- Datum: the input-side face of the bearing that this part carries.
- What it does: turns with the motor shaft of a strain wave reducer and holds a flexible ball bearing oval, 0.5 mm out at two opposite lobes and 0.5 mm in between them.
- Bearing: inner ring 35.56 mm bore when round, 7.24 mm wide, 1.2 mm thick, corners R0.5. It is fitted from the input side and must not creep away from it; thrust that way reaches about 200 N.
- The bearing's cage is 39.5 mm across inside and ends 0.12 mm short of the bearing's far face. Behind that face 13 mm are free.
- Shaft: 22 mm k5, hollow, in its own bearings. No press or oven is at hand when it is fitted.
- Torque 0.9 N m continuous, 3.4 N m at worst, at 2,000 rpm.
- The lift that a gear set needs varies by 0.015 mm either way, and should be matched within 0.0025 mm.
- 10,000 a year.

The lift must be right to a few microns, yet differs from set to set. So the cam is turned from 42CrMo4 at 30 HRC, its oval is finish-milled in the same set-up as the bore, and each one is gauged and binned in seven classes 0.005 mm apart.

The middle class is 36.59 x 34.59 mm, which is 0.03 mm tight in the bearing. That grips with about 950 N against 200 N of thrust.

A round shoulder, 38.5 mm across and 0.76 mm thick, stops the bearing from creeping. Its radius is 0.5 mm smaller than the cage's inside, so the two can't rub. The opposite edge has a 0.3 mm chamfer; with the ring's R0.5 corner it catches 0.8 mm, where the lobes stand 0.52 mm out, so the round bearing can be pushed on.

The bore is plain 22 H6, for bonding. A shrink fit would need heat and swell the oval. Over 7.4 mm of bore, 3.4 N m puts only 0.6 MPa on the adhesive.

The model, in CadQuery:

```python
"""Cam."""

import cadquery as cq

MODULE = 0.5
DEFLECTION = MODULE  # of the bearing: out at the lobes, in between them
BEARING_BORE = 35.56
BEARING_WIDTH = 7.24
CAM_PRESS = 0.03  # in the inner ring: takes up the bearing's play, and holds 950 N against 200 N of thrust
CAM_D = BEARING_BORE + CAM_PRESS  # the mean of its long and short axis
CAM_THICKNESS = 8
CAM_BORE = 22  # H6, plain: bonded on the buyer's k5 shaft, it is 0.006 off centre and 0.003 swollen at most
CAM_CHAMFER = 0.3  # with the inner ring's corner it catches 0.8 a side, and the lobes stand 0.52 out
SHOULDER_D = 38.5  # keeps the bearing from creeping away from the input side


def oval(d, lift=DEFLECTION):
    """The half axes of a circle of diameter d when the cam has sprung it; the long one lies along X."""
    return d / 2 + lift, d / 2 - lift


shoulder = (
    cq.Workplane("XY", origin=(0, 0, -BEARING_WIDTH))
    .circle(SHOULDER_D / 2)
    .extrude(BEARING_WIDTH - CAM_THICKNESS)
)

result = (
    cq.Workplane("XY")
    .ellipse(*oval(CAM_D))
    .extrude(-BEARING_WIDTH)
    .faces(">Z")
    .edges()
    .chamfer(CAM_CHAMFER)
    .union(shoulder)
    .faces(">Z")
    .workplane(origin=(0, 0, 0))
    .hole(CAM_BORE)
    .edges("%CIRCLE")
    .filter(lambda e: e.radius() < CAM_D / 2)
    .chamfer(CAM_CHAMFER)
)
```
